The top of an upright sensor strip must stand still in the middle of a bore, since any play shows up as a false reading. Design the piece that sits between the two.

Datum: the strip's upper shoulders, z = 0. The strip is 19 mm wide and 1.6 mm thick, with a central tab 12 mm wide and 3.5 mm high. The bore round it is 20 mm H8 up to z = 5.5, and 19.75 mm from there to its closed roof at z = 6. It is lowered over the strip at assembly, so air must get out from above.

The bore's walls lengthen with heat and slide along the piece, between -15 and 50 °C; leave up to 1 mm for this and for tolerances. Side load is about 2 N in a 30 g knock. A magnetometer is near: nothing that conducts, nothing magnetic. Forty a year will do.

No play and free sliding rule out a close fit of plastic on plastic, so a greased O-ring does the centring. The body is PVC, turned in one chucking; slot and vent are then milled.

It is 19.7 mm across, 0.15 mm clear of the bore all round. A groove 2 mm wide with a 17.4 mm root takes a 17 x 1.5 mm O-ring and squeezes it by 13%. At 5 mm high, the guide leaves the 1 mm under the roof.

The strip's tab is bonded into a through slot, 1.8 mm wide and 13.8 mm long over its round ends. That leaves 0.1 mm for adhesive on each face, and 1.8 mm of wall between the slot's ends and the groove. A 2 mm hole, 4.5 mm off centre, lets the air out. Both rims have a 0.5 mm chamfer; the upper one keeps the guide clear of the bore's narrower end, even when the 1 mm is used up.

The model, in build123d:

```python
"""Board guide. z = 0 lies on the sensor board's upper shoulders."""

from build123d import *

COLUMN_BORE = 20
GUIDE_D, GUIDE, GUIDE_LEAD_IN = COLUMN_BORE - 0.3, 5, 0.5  # only its O-ring touches the housing, and holds the sensor board's top without play
GUIDE_ROOT_D = 17.4
GUIDE_GROOVE = 2
GUIDE_VENT_D, GUIDE_VENT_Y = 2, 4.5  # lets the air out from above it
TAB_WIDTH = 12
TAB_SLOT_WIDTH = 1.8

with BuildPart() as guide:
    with BuildSketch():
        Circle(GUIDE_D / 2)
        SlotCenterToCenter(TAB_WIDTH, TAB_SLOT_WIDTH, mode=Mode.SUBTRACT)
    extrude(amount=GUIDE)
    chamfer(guide.edges().filter_by(GeomType.CIRCLE).group_by(SortBy.RADIUS)[-1], GUIDE_LEAD_IN)
    with BuildSketch(Plane.XY.offset(GUIDE / 2)):  # O-ring groove
        Circle(COLUMN_BORE / 2)
        Circle(GUIDE_ROOT_D / 2, mode=Mode.SUBTRACT)
    extrude(amount=GUIDE_GROOVE / 2, both=True, mode=Mode.SUBTRACT)
    with Locations((0, GUIDE_VENT_Y)):
        Hole(GUIDE_VENT_D / 2)

result = guide.part
```
